Fixed centre post of a small indexing table, on which a gear and an index ring turn. Heights in mm from the housing's underside.
- Housing: 42 mm seat, floor top at 9.5; six M5 screws come up from below on a 62 mm circle, reaching 15.2.
- Thrust washer under the gear: 68 mm across, underside at 15.5.
- Two drawn-cup needle bearings for a 35 mm shaft, without inner rings, at 17 to 37 and 41 to 53.
- Index ring: top at 55. A shim 43 mm across and 1 mm thick lies between it and the ring nut, with 0.05 mm of end play.
- Ring nut M32x1, 5 mm high, seated from 56.05. It pulls upward with up to 3.7 kN.
- A hollow column stands in the hub: 26 mm foot, shoulder at 61.5, a nut pulling from below at 7.5. A 3 mm cross pin at 58.5 stands 2 mm out of the foot and keeps the column from turning.
- 300 a year.

The needles run straight on this post, so its surface has to be as hard as a bearing race. I turn it from 16MnCr5, case-harden it and grind the journal to 35.015 mm, which leaves about 0.015 mm of play.

A flange 73 mm across and 6 mm thick sits on the housing floor. It carries the washer and gives the six screws their threads, out of the way of the gear.

The 26 mm bore for the column's foot leaves a 4.5 mm wall along the journal. The weakest place is the relief below the M32x1 thread, 30.5 mm outside, where the slot for the column's pin cuts into it: 193 mm² of section, so 3.7 kN makes about 19 N/mm². The relief lets the threading tool run out and the nut sit flat.

A slot 3.05 mm wide and 4.8 deep, open at the top on one side, takes the column's pin as the column is lowered in.

The part in OpenSCAD (millimetres):

```openscad
// Hub.

$fn = 180;
eps = 0.01;

FIT = 0.03;  // off the shaft of a close fit

FLOOR = 9.5;
HUB_SEAT = 42;
HUB_SCREWS = [for (a = [0:60:300]) 31 * [cos(a), sin(a)]];
JOURNAL = 35;
HUB_FOOT = 7.5;
FLANGE_D = 73;
FLANGE_TOP = 15.5;
RACE_D = JOURNAL + 0.015;  // m5, the needle bearings' inner race, for 0.015 of play
WASHER_T = 1;
RING_TOP = 55;
END_PLAY = 0.05;  // the shim is ground to give this play
NUT_Z = RING_TOP + WASHER_T + END_PLAY;
HUB_THREAD = 32;  // M32x1
HUB_TOP = 61.5;
FOOT_D = 26;
GROOVE_D = HUB_THREAD - 1.5;
GROOVE_W = 1.5;
KEY_SLOT = [3.05, 4.8];

// Section of a round from z to end, with chamfers a at its start and b at its end.
module step(d, z, end, a = 0, b = 0) {
    polygon([
        [0, z], [d / 2 - a, z], [d / 2, z + a],
        [d / 2, end - b], [d / 2 - b, end], [0, end]
    ]);
}

module hub_out() {
    step(HUB_SEAT - FIT, HUB_FOOT, FLOOR + eps, a = 0.3);
    step(FLANGE_D, FLOOR, FLANGE_TOP, a = 0.5, b = 0.5);
    step(RACE_D, FLANGE_TOP - eps, NUT_Z, b = 0.3);
    step(HUB_THREAD, NUT_Z - eps, HUB_TOP, b = 0.7);
}

// The bore, its chamfers carried on past both ends.
module hub_in() {
    r = FOOT_D / 2;
    c = 0.5 + eps;
    polygon([
        [-eps, HUB_FOOT - eps], [r + c, HUB_FOOT - eps], [r, HUB_FOOT + 0.5],
        [r, HUB_TOP - 0.5], [r + c, HUB_TOP + eps], [-eps, HUB_TOP + eps]
    ]);
}

difference() {
    rotate_extrude()
        difference() {
            hub_out();
            hub_in();
            translate([GROOVE_D / 2, NUT_Z])
                square([5, GROOVE_W]);
        }

    for (p = HUB_SCREWS)
        translate([p[0], p[1], FLOOR - 1])
            cylinder(d = 5, h = FLANGE_TOP - FLOOR + 2);

    translate([-KEY_SLOT[0] / 2, 0, HUB_TOP - KEY_SLOT[1]])
        cube([KEY_SLOT[0], JOURNAL, KEY_SLOT[1] + eps]);
}
```
